- Driven by a ring gear in a pool cleaner's front wheel, it turns one brush roller and carries its outer end.
- Datum: the cleaner's middle plane; y runs outward along the roller's axis.
- Ring gear: 56 internal teeth, module 1.5, 20°, starting at y 154.5. Centre distance 21 mm. At that end its tooth tips lie on Ø81.9 and its roots on Ø88.3; from there the tooth spaces narrow outward with a draft of 0.6°.
- Fixed bush: bore Ø16.3 at y 153.1, tapering to Ø15.75 at y 127.
- Roller: a hexagonal socket, 12.75 across flats, from y 124.5 inward to 106.1. The roller is already in place when this part goes in from outside.
- A Ø8 axle runs through. Its Ø14 retaining clip sits at y 164.8 and must be reachable from outside.
- 100 rpm, both ways. 1.8 N m if the roller jams.
- Sandy pool water, no grease. Each cleaner has two: 40,000 a year.

Since the part enters from outside and has to pick up a roller that already hangs there, everything on it steps down inward: gear, journal, hexagon. That also lets it leave a simple mould. Acetal suits the wet, ungreased teeth.

The centre distance gives 28 teeth, so the roller turns twice as fast as the wheel. In a jam the tooth force is 1.8 / 0.021 = 86 N. The gear is 11 mm wide, of which 10 mesh, and at a form factor of 0.3 the root sees about 19 MPa.

The hexagon is 12.5 mm across flats and 18 mm long. Round its axle bore of about 8.6 mm, 1.8 N m makes some 6 MPa of shear.

A solid gear would sink in the mould, so its face is hollowed to a 3 mm web and a rim of about 2.7 mm. A Ø16 hub stays in the middle and comes out to the face, 0.3 mm from the clip, where a tool can reach.

The part in CadQuery (millimetres):

```python
"""Roller pinion."""

from math import acos, atan, cos, degrees, radians, sin, tan
import cadquery as cq

WALL = 2.5
DRAFT = 0.6
PLAY = 0.3
MODULE, PRESSURE_ANGLE, BACKLASH = 1.5, 20, 0.3
ADDENDUM = 1.2
ROLLER_TEETH = 28
GEAR_Y = 153.5
ROLLER_GEAR_W = 11
WEB_T = 3
SHANK_D = 16
SHANK_BORE = 10.4
ROLLER_END = 118
COLLAR_L = 6.5
HEX_AF = 12.5
HEX_L = 18
AXLE_D = 8


def lean(depth, draft=DRAFT):
    """How far a drafted wall comes in over this depth."""
    return abs(depth) * tan(radians(draft))


def gear(teeth, grow, z, addendum=ADDENDUM, dedendum=1.1, backlash=BACKLASH / 2):
    """The edges of an involute gear with a tooth on +x."""
    pitch = MODULE * teeth / 2
    base = pitch * cos(radians(PRESSURE_ANGLE))
    root, tip = pitch - dedendum * MODULE + grow, pitch + addendum * MODULE + grow

    def involute(r):
        return degrees(tan(acos(min(base / r, 1))) - acos(min(base / r, 1)))

    def half(r):
        return 90 / teeth + degrees((1.1 * grow - backlash / 2) / pitch) + involute(pitch) - involute(r)

    def flank(k, way):
        angles = [(r, radians(k * 360 / teeth + way * half(r))) for r in (root, pitch, tip)]
        return [cq.Vector(r * cos(a), r * sin(a), z) for r, a in angles]

    edges = []
    for k in range(teeth):
        up, down, following = flank(k, -1), flank(k, 1), flank(k + 1, -1)
        edges += [
            cq.Edge.makeThreePointArc(*up),
            cq.Edge.makeLine(up[2], down[2]),
            cq.Edge.makeThreePointArc(*down[::-1]),
            cq.Edge.makeLine(down[0], following[0]),
        ]
    return edges


def drafted_gear(teeth, width):
    """A gear with drafted teeth, whose flat faces are true planes."""
    low, high = gear(teeth, 0, 0), gear(teeth, -lean(width), width)
    faces = [cq.Face.makeFromWires(cq.Wire.assembleEdges(edges)) for edges in (low, high)]
    for a, b in zip(low, high):
        if a.geomType() == "LINE":
            corners = [a.startPoint(), a.endPoint(), b.endPoint(), b.startPoint()]
            faces.append(cq.Face.makeFromWires(cq.Wire.makePolygon(corners, close=True)))
        else:
            faces.append(cq.Face.makeRuledSurface(a, b))
    return cq.Workplane(obj=cq.Solid.makeSolid(cq.Shell.makeShell(faces)))


def turned(points):
    """A solid of revolution about z, from (radius, z) points."""
    return cq.Workplane("XZ").polyline(points).close().revolve(360, (0, 0, 0), (0, 1, 0))


def hexagon(af, z, length, draft):
    """A drafted hexagon that runs down from z."""
    plane = cq.Plane(origin=(0, 0, z), xDir=(1, 0, 0), normal=(0, 0, -1))
    return cq.Workplane(plane).polygon(6, af / cos(radians(30))).extrude(length, taper=draft)


ROLLER_SHANK = GEAR_Y - ROLLER_END - COLLAR_L - 0.2


def make_roller_pinion():
    root, end = MODULE * (ROLLER_TEETH / 2 - 1.25), -ROLLER_SHANK - HEX_L
    step = -ROLLER_SHANK + 2
    rim, hub, web = root - WALL, SHANK_D / 2, ROLLER_GEAR_W - WEB_T
    bore, axle = SHANK_BORE / 2, (AXLE_D + PLAY + 0.3) / 2

    shank = turned([(0, 0), (hub, 0), (hub - lean(ROLLER_SHANK), -ROLLER_SHANK), (0, -ROLLER_SHANK)])
    hex_drive = hexagon(HEX_AF, -ROLLER_SHANK, HEX_L - 1, DRAFT)
    hex_tip = hexagon(HEX_AF - 2 * lean(HEX_L - 1), end + 1, 1, degrees(atan(lean(1) + 0.4)))

    # its hub brings the axle's clip out to the face, where an applicator reaches it
    recess = turned([
        (hub, WEB_T),
        (rim - lean(web, 2), WEB_T),
        (rim, ROLLER_GEAR_W),
        (hub - lean(web), ROLLER_GEAR_W),
    ])
    bores = turned([
        (0, ROLLER_GEAR_W),
        (bore, ROLLER_GEAR_W),
        (bore - lean(ROLLER_GEAR_W - step), step),
        (axle, step),
        (axle - lean(step - end, 0.5), end),
        (0, end),
    ])
    return (
        drafted_gear(ROLLER_TEETH, ROLLER_GEAR_W)
        .union(shank)
        .union(hex_drive)
        .union(hex_tip)
        .cut(recess)
        .cut(bores)
    )


result = make_roller_pinion()
```
